Design the wheel that turns a quadcopter's rotor shaft. It is driven by a 9-tooth pinion: module 0.3, 20° pressure angle, profile shift +0.4, at 9.75 mm centres. The rotor runs at 6,100 rpm, the pinion at 38,000.

Heights are from the floor, on the rotor's axis. The pinion's teeth run from 65.9 to 69.4. The steel shaft starts at 65.8; its lowest 4 mm carry a knurl 1.54 mm over the crests, and above that it is 1.46 mm. A bronze bush, 3 mm across, has its lower face at 73.8 and must take the rotor's lift of 0.46 N from your part, with 0.2 mm float. Above 70 you are inside a 3.9 mm bore. The cover leaves a radius of 8.9 mm and a floor at 65.3.

Torque is 5.3 mN m, or 21 when stalled. It should run quietly without added grease. 800,000 a year.

The speeds ask for about 6.2:1, and the centres leave 2 × 9.75 / 0.3 − 9 = 56 teeth. A shift of -0.4 balances the pinion's, so the centres stay standard.

Acetal runs dry and quietly, and injection moulding makes teeth, hub and bore in one mould half, so they run true to each other. The face is 2.2 mm, inside the pinion's length. Tooth force is 5.3 / 8.4 = 0.63 N, roughly 3 MPa at the root; a stall brings it to about 11 MPa.

The hub is 7.8 mm long. It passes up the bore at about 3.4 mm diameter and ends at 73.6, where its top face bears on the bush when the rotor lifts. The bore is 1.45 mm, so the knurl bites, and a countersink leads the shaft in.

A 1 mm web with five 2.8 mm holes saves weight, under a rim about as thick.

The model, in CadQuery:

```python
"""Main gear."""

import math
import cadquery as cq

MODULE = 0.3
GEAR_TEETH = 56
SHIFT = 0.4
BACKLASH = 0.08
BITE = 0.09
GEAR_Z, GEAR_FACE, GEAR_RIM_R, GEAR_HUB, GEAR_HUB_TOP = 66.3, 2.2, 6.9, 3.4, 73.6
GEAR_HOLES, GEAR_HOLE_D, GEAR_HOLE_R = 5, 2.8, 4.5
SHAFT_Z = 65.8
GEAR_KNURL_D = 1.54


def tan(degrees):
    return math.tan(math.radians(degrees))


def involute(plane, teeth, shift):
    """A spur gear's section, with a tooth on +x; 20 degree pressure angle."""
    pitch, pressure = MODULE * teeth / 2, math.radians(20)
    base, root, tip = pitch * math.cos(pressure), pitch + MODULE * (shift - 1.25), pitch + MODULE * (min(shift, 0.25) + 1)

    def roll(r):
        a = math.acos(base / r)
        return math.tan(a) - a

    def half(r):
        return (MODULE * (math.pi / 2 + 2 * shift * math.tan(pressure)) - BACKLASH / 2) / (2 * pitch) + roll(pitch) - roll(r)

    def spot(r, a):
        return (r * math.cos(a), r * math.sin(a))

    middle = (root + tip) / 2
    section = plane
    for k in range(teeth):
        at = 2 * math.pi * k / teeth
        foot = spot(root, at - half(root))
        section = section.lineTo(*foot) if k else section.moveTo(*foot)
        section = (
            section.threePointArc(spot(middle, at - half(middle)), spot(tip, at - half(tip)))
            .lineTo(*spot(tip, at + half(tip)))
            .threePointArc(spot(middle, at + half(middle)), spot(root, at + half(root)))
        )
    return section.close()


gear = involute(cq.Workplane("XY", origin=(0, 0, GEAR_Z)), GEAR_TEETH, -SHIFT).extrude(GEAR_FACE)
gear = gear.faces("<Z").workplane(origin=(0, 0, 0)).circle(GEAR_RIM_R).cutBlind(-0.6)
gear = gear.faces(">Z").workplane(origin=(0, 0, 0)).circle(GEAR_RIM_R).cutBlind(-0.6)
gear = (
    gear.faces(">Z")
    .workplane(origin=(0, 0, 0))
    .polarArray(GEAR_HOLE_R, 36, 360, GEAR_HOLES)
    .hole(GEAR_HOLE_D)
)

hub_z, hub_r = GEAR_Z + 1, (GEAR_HUB - 0.1) / 2
hub = (
    cq.Workplane("XZ")
    .polyline([
        (0, SHAFT_Z),
        (GEAR_HUB / 2, SHAFT_Z),
        (GEAR_HUB / 2, hub_z),
        (hub_r + (GEAR_HUB_TOP - hub_z) * tan(0.6), hub_z),
        (hub_r, GEAR_HUB_TOP),
        (0, GEAR_HUB_TOP),
    ])
    .close()
    .revolve(360, (0, 0, 0), (0, 1, 0))
)

result = (
    gear.union(hub)
    .faces(">Z")
    .workplane(origin=(0, 0, 0))
    .cskHole(GEAR_KNURL_D - BITE, GEAR_KNURL_D + 0.2, 60)
)
```
